This arm links the work-angle hub of a welding carriage to the swivel that carries the torch, and lets the torch be drawn in or out.

Datum: the axis of the hub's M8 lever stud; x along the arm; z 0 at the hub's flat underside, which lies on the arm.

- The stud comes down through the hub, with 10 mm of thread left to pull against.
- Hub underside: M5 thread at (−10.5, 0), and 4 mm dowel holes, 4.5 deep, at (−18, 0) and (5, 7.5).
- Swivel: hangs below. It has a tongue 12 wide and 3 high, and an M8 thread for the stud of its lever, which comes down through the arm.
- The swivel must be set anywhere from x 42 to 70, without turning when its lever is loose.
- Load: 30 N, 50 mm beyond the swivel and 34 mm to one side of the arm's middle line.

300 a year, used beside the arc.

A flat bar does this job: 6061-T6, 118 x 24 x 10 mm, milled and black anodised.

At the hub end an M8 thread through the full 10 mm takes the lever's stud. The M5 screw comes up from below, and two pressed dowels key the arm, so it cannot turn when the lever is slackened.

At the other end a slot of 8.2 mm lets the swivel's stud travel from x 40 to 72. Under it runs a way 12.06 mm wide and 3.2 mm deep, open at the end. The tongue slides in there with 0.06 mm of play and keeps its direction.

The slot's inner end is the weak section. With the swivel fully out, 30 N x 86 mm = 2.6 N m of bending, and 30 N x 34 mm = 1.0 N m of twist. The two 6 mm edges of full thickness alone give 200 mm³, so bending makes 13 MPa. The twist, shared by the two edges, adds 6 MPa of shear. Together that is about 17 MPa, and 6061-T6 yields at 240 MPa.

The model, in FreeCAD:

```python
"""Torch arm."""

import FreeCAD as App
import Part
from FreeCAD import Vector

CLEAR = {3: 3.4, 4: 4.5, 5: 5.5, 6: 6.6, 8: 9, 10: 11}
LEAD_IN = 0.5
UNDERSIZE = 0.02  # reamers for dowels that are pressed in
TORCH_ARM_ENDS = (-34, 84)
TORCH_ARM_W = 24
TORCH_ARM_T = 10
TORCH_ARM_SLOT = (40, 72)
HUB_SCREW = (-10.5, 0)
HUB_DOWELS = [(-18, 0), (5, 7.5)]
HUB_DOWEL_D = 4
TONGUE_W = 12
TONGUE_PLAY = 0.06
WAY_FROM = 22
WAY_DEPTH = 3.2


def slot(x0, x1, width, height):
    """A slot along x between end centres, standing on the arm's underside."""
    r = width / 2
    z = -TORCH_ARM_T
    a, b = Vector(x0, -r, z), Vector(x1, -r, z)
    c, d = Vector(x1, r, z), Vector(x0, r, z)
    wire = Part.Wire([
        Part.LineSegment(a, b).toShape(),
        Part.Arc(b, Vector(x1 + r, 0, z), c).toShape(),
        Part.LineSegment(c, d).toShape(),
        Part.Arc(d, Vector(x0 - r, 0, z), a).toShape(),
    ])
    return Part.Face(wire).extrude(Vector(0, 0, height))


def drilled(x, y, d, depth):
    return Part.makeCylinder(d / 2, depth, Vector(x, y, -depth))


def seat(x, y, d, depth, mouth=None):
    """A bore with a lead-in, or with a countersink as wide as mouth."""
    mouth = mouth or d + 2 * LEAD_IN
    sink = (mouth - d) / 2
    cone = Part.makeCone(d / 2, mouth / 2, sink, Vector(x, y, -sink))
    return drilled(x, y, d, depth).fuse(cone)


def tongue_way():
    # open at the end of the arm, so it runs on past it
    return slot(WAY_FROM, TORCH_ARM_ENDS[1] + TONGUE_W, TONGUE_W + TONGUE_PLAY, WAY_DEPTH)


arm = Part.makeBox(
    TORCH_ARM_ENDS[1] - TORCH_ARM_ENDS[0], TORCH_ARM_W, TORCH_ARM_T,
    Vector(TORCH_ARM_ENDS[0], -TORCH_ARM_W / 2, -TORCH_ARM_T),
)
corners = [e for e in arm.Edges if abs(e.CenterOfMass.z + TORCH_ARM_T / 2) < 1e-6]
arm = arm.makeFillet(6, corners)

arm = arm.cut(slot(*TORCH_ARM_SLOT, 8.2, TORCH_ARM_T))
arm = arm.cut(tongue_way())
arm = arm.cut(drilled(0, 0, 8, TORCH_ARM_T))
arm = arm.cut(drilled(*HUB_SCREW, CLEAR[5], TORCH_ARM_T))
for x, y in HUB_DOWELS:
    arm = arm.cut(seat(x, y, HUB_DOWEL_D - UNDERSIZE, TORCH_ARM_T))

result = arm.removeSplitter()
Part.show(result)
```
